A corner scrubber on a window cleaning robot must come down onto the glass when its drive spins one way and lift when it spins the other. This part links the drive sleeve to the scrubbing ring. Heights are from the glass, with the scrubber lifted.

- Sleeve: Ø16, ending at 10.5 mm, with gear teeth from 20 mm up. Two opposite Ø2 pins at 12.5 mm reach to radius 9.8.
- Travel: 4.6 mm down within 50° of turn against the sleeve. Of this, 1 mm bends the ring's fins on the glass, which takes about 2 N.
- Three felt tongues at 10 to 14 mm hold the part back with 10 N mm; their free tips lie on a Ø19.2 circle.
- Surrounding opening: Ø20.8, from 18 to 20 mm.
- Ring, from 7 mm down: Ø16.3 spigot up to 9.9 mm; two keys 3.9 wide and 1.8 high, out to Ø19.4; at 90° to them two snap nubs at 8.8 mm, 2.8 wide and 0.5 proud.
- Torque: 90 N mm at most. Water splashes.
- Needed: 400,000 a year.

The felt gives a steady drag, so a slanted slot for each pin can turn it into lift. The part is a tube with two such slots. Each rises 4.6 over 7.8 mm, and at 33 mm of lead a turn the 10 N mm of drag pushes the ring down with 2π x 10 / 33 = 1.9 N before friction. The slots climb at 30° and the pins bear 9 mm from the axis, so a friction of 0.3 on them leaves 10 / 9 / tan(30° + 17°) = 1.0 N. On the glass the ring's own rubbing adds to the drag, and so to this push. The fins' 2 N ask for 2 x 9 x tan(30° + 17°) = 19 N mm in all. The fins rub about 10 mm from the axis, and bring the missing 9 N mm only at a friction of nearly 0.5, which wet glass may not give. At 0.3 the push ends at 1.5 N and the fins bend by about 0.75 mm: the scrubber is down, but short of its full travel. To bring it all the way there, the felt must drag with 14 N mm. The slots are 2.55 wide, which leaves the pins free.

Outside it measures 20 mm at the top, which passes the opening with 0.4 a side and squeezes the felt by 0.3. The bore starts at 16.4, for sleeve and spigot. That leaves a wall of 1.7 mm. At 90 N mm each pin pushes with only 5 N. The top ends at 19.6, just under the gear.

Below, two keyways take the ring's keys, and two windows of 3 x 1.2 its nubs. The windows lie under the slots, so one pair of slides forms all four openings. It is moulded in PA6, which slides well on the steel pins.

The model, in FreeCAD:

```python
"""Scrubber cam."""

import FreeCAD as App
import Part
from FreeCAD import Vector
from math import radians, sin, tan

DRAFT = 0.6
POD_Z = 3
CAM_D, CAM_BORE, CAM_Z, CAM_TOP, CAM_KEY = 20, 16.4, 7, 19.6, 4
CAM_PIN = 2
CAM_PIN_Z = 12.5
CAM_WINDOW = (3, 1.2, 8.8)  # width, height and level of the two windows that hold the ring
LIFT, LIFT_TURN = POD_Z + 1.6, 50  # 3 down to the glass, 0.6 for play, and 1 by which the ring's flexible fins bend on the glass


def lean(height, draft=DRAFT):
    return abs(height) * tan(radians(draft))


def link(a, b, width):
    """A bar with round ends about the points a and b."""
    along = (b - a).normalize() * (width / 2)
    across = Vector(1, 0, 0).cross(along)
    return Part.Face(Part.Wire([
        Part.LineSegment(a - across, b - across).toShape(),
        Part.Arc(b - across, b + along, b + across).toShape(),
        Part.LineSegment(b + across, a + across).toShape(),
        Part.Arc(a + across, a - along, a - across).toShape(),
    ]))


def cam_slot():
    """The slanted slot that a pin of the sleeve runs in, seen along x."""
    reach = (CAM_D / 2 - 0.8) * sin(radians(LIFT_TURN / 2))
    outline = link(Vector(5, -reach, CAM_PIN_Z), Vector(5, reach, CAM_PIN_Z + LIFT), CAM_PIN + 0.55)
    return outline.extrude(Vector(CAM_D - 5, 0, 0))


def cam_window():
    w, h, z = CAM_WINDOW
    return Part.makeBox(CAM_D - 5, w, h, Vector(5, -w / 2, z - h / 2))


height = CAM_TOP - CAM_Z
cam = Part.makeCone(CAM_D / 2 - lean(height), CAM_D / 2, height, Vector(0, 0, CAM_Z))
cam = cam.cut(Part.makeCone(CAM_BORE / 2, CAM_BORE / 2 + lean(height), height, Vector(0, 0, CAM_Z)))
for angle in (0, 180):
    for opening in (cam_slot(), cam_window()):
        cam = cam.cut(opening.rotated(Vector(0, 0, 0), Vector(0, 0, 1), angle))
cam = cam.cut(Part.makeBox(CAM_KEY, 2 * CAM_D, 2, Vector(-CAM_KEY / 2, -CAM_D, CAM_Z)))  # keyways for the ring

result = cam
Part.show(result)
```
